Design a thumb lever that clamps the end of a thin array in a filling robot. A spring closes it; the user opens it with one thumb.

Datum: its pivot, on the holder's top face; z up, in mm. The pivot is a shoulder screw from below, 4 across, with an M3 × 4 thread; the lever runs 0.1 above the holder. It carries a steel tab, 6 wide, with M2 threads at (−6, ±2.8) and its underside at z = 12.8. The tab's nose, at y = −9.8, pushes toward −y and must draw back at least 1 over its whole width.

The spring, 5 across, lies along y at x = 4, z = 6. It ends at y = −3 and pushes toward +y with 8 N. The array's seat has a corner of radius 2.5 centred on (7, −12.5), which may serve as a stop. The next lever's pivot is 31 away along x.

70% ethanol. 800 a year, four a machine.

Thumb and tab sit on opposite sides of the pivot, so pressing the thumb end toward the seat draws the tab back. The spring gives 8 × 4 / 6 = 5 N at the tab, and the thumb, 15 mm out, needs about 8 × 4 / 15 = 2 N to start.

The outline is a drop: a hub of 9 mm radius that runs into a 4.5 mm thumb end. After about 15° the hub meets the seat's corner and stops, with the tab's nose drawn back 1.8 mm in the middle and 1.1 mm at its nearer corner. Along the row the lever is 30.2 mm long, which leaves 0.8 mm to the next one.

It is milled from aluminium, 12.7 mm high, and anodised black. The inside corners have a 2.2 mm radius to suit a 4 mm cutter. The neck is 12 mm wide, enough for two sunk M2 heads with 1 mm of wall outside them. These screws enter from below, as the pivot does, so the top is clear for the thumb. A 5.5 mm pocket keeps the spring in place.

The part in build123d (millimetres):

```python
"""Clamp lever. A drop-shaped thumb lever, pivoted from below; its neck carries the tab."""

import math
from build123d import *

UP = (0, 0, 1)
DOWN = (0, 0, -1)
LEFT = (0, -1, 0)
BELOW = (Align.CENTER, Align.CENTER, Align.MAX)
PITCH = {2: 0.4, 2.5: 0.45, 3: 0.5, 4: 0.7, 5: 0.8, 8: 1.25}
CLEAR = {2: 2.4, 2.5: 2.9, 3: 3.4, 4: 4.5, 5: 5.5}
CAP_HEAD = {2: 3.8, 2.5: 4.5, 3: 5.5, 4: 7, 5: 8.5}


def grid(xs, ys, zs):
    return [(x, y, z) for x in xs for y in ys for z in zs]


def both(size, middle=0):
    return middle - size, middle + size


LEVER_AT = (2, 71)
LEVER_LOW = 0.1
LEVER_TOP = 12.8
LEVER_HUB = (12, 1)
HUB_R = 9
THUMB = (15, 9)
THUMB_R = 4.5
NECK_HALF = 6
HEEL, SPRING_Z, SPRING_HOLE, SPRING_Y = 4, 6, 5.5, (54, 68)
TAB_X = -6
TAB_GRIP = 7.5
TAB_TAPS = grid([TAB_X], both(2.8), [LEVER_TOP])


def on(point, axis=UP):
    return Location(Plane(point, z_dir=axis))


def at_height(points, z):
    return [(x, y, z) for x, y, _ in points]


def patch(xs, ys, r=3, grown=0, mode=Mode.ADD):
    with Locations((sum(xs) / 2, sum(ys) / 2)):
        RectangleRounded(xs[1] - xs[0] + 2 * grown, ys[1] - ys[0] + 2 * grown, r, mode=mode)


def holes(points, d, depth, face=UP):
    """Holes sunk from points on a face that looks the given way."""
    with Locations(*[on(p, face) for p in points]):
        Cylinder(d / 2, depth, align=BELOW, mode=Mode.SUBTRACT)


def tapped(points, size, depth, face=UP):
    holes(points, size, depth, face)
    holes(points, size - PITCH[size], depth + 3 * PITCH[size], face)


def counterbored(points, size, depth, sink, face=UP):
    holes(points, CLEAR[size], depth, face)
    holes(points, CAP_HEAD[size] + 0.6, sink, face)


def belted(circles):
    """The outline that a belt takes round circles (centre, radius), listed anticlockwise."""
    with BuildSketch() as shape:
        corners = []
        for (a, r), (b, s) in zip(circles, circles[1:] + circles[:1]):
            run = Vector(b) - Vector(a)
            out = run.normalized().rotate(Axis.Z, -math.degrees(math.acos((r - s) / run.length)))
            corners.append((Vector(a) + out * r, Vector(b) + out * s))
        with BuildLine():
            for (start, end), (onward, _) in zip(corners, corners[1:] + corners[:1]):
                Line(start, end)
                TangentArc(end, onward, tangent=end - start)
        make_face()
    return shape.sketch


with BuildPart() as lever:
    with BuildSketch(Plane.XY.offset(LEVER_LOW)):
        add(belted([(LEVER_HUB, HUB_R), (THUMB, THUMB_R)]))
        patch((TAB_X - 3.2, LEVER_HUB[0]), both(NECK_HALF))
        for grown in (2.2, -2.2):  # rounds the inside corners
            offset(amount=grown)
    extrude(amount=LEVER_TOP - LEVER_LOW)
    tapped([(0, 0, LEVER_LOW)], 3, 5, DOWN)
    counterbored(at_height(TAB_TAPS, 0), 2, LEVER_TOP, LEVER_TOP - TAB_GRIP, DOWN)
    holes([(HEEL, -HUB_R, SPRING_Z)], SPRING_HOLE, HUB_R + SPRING_Y[1] - LEVER_AT[1], LEFT)

result = lever.part
```
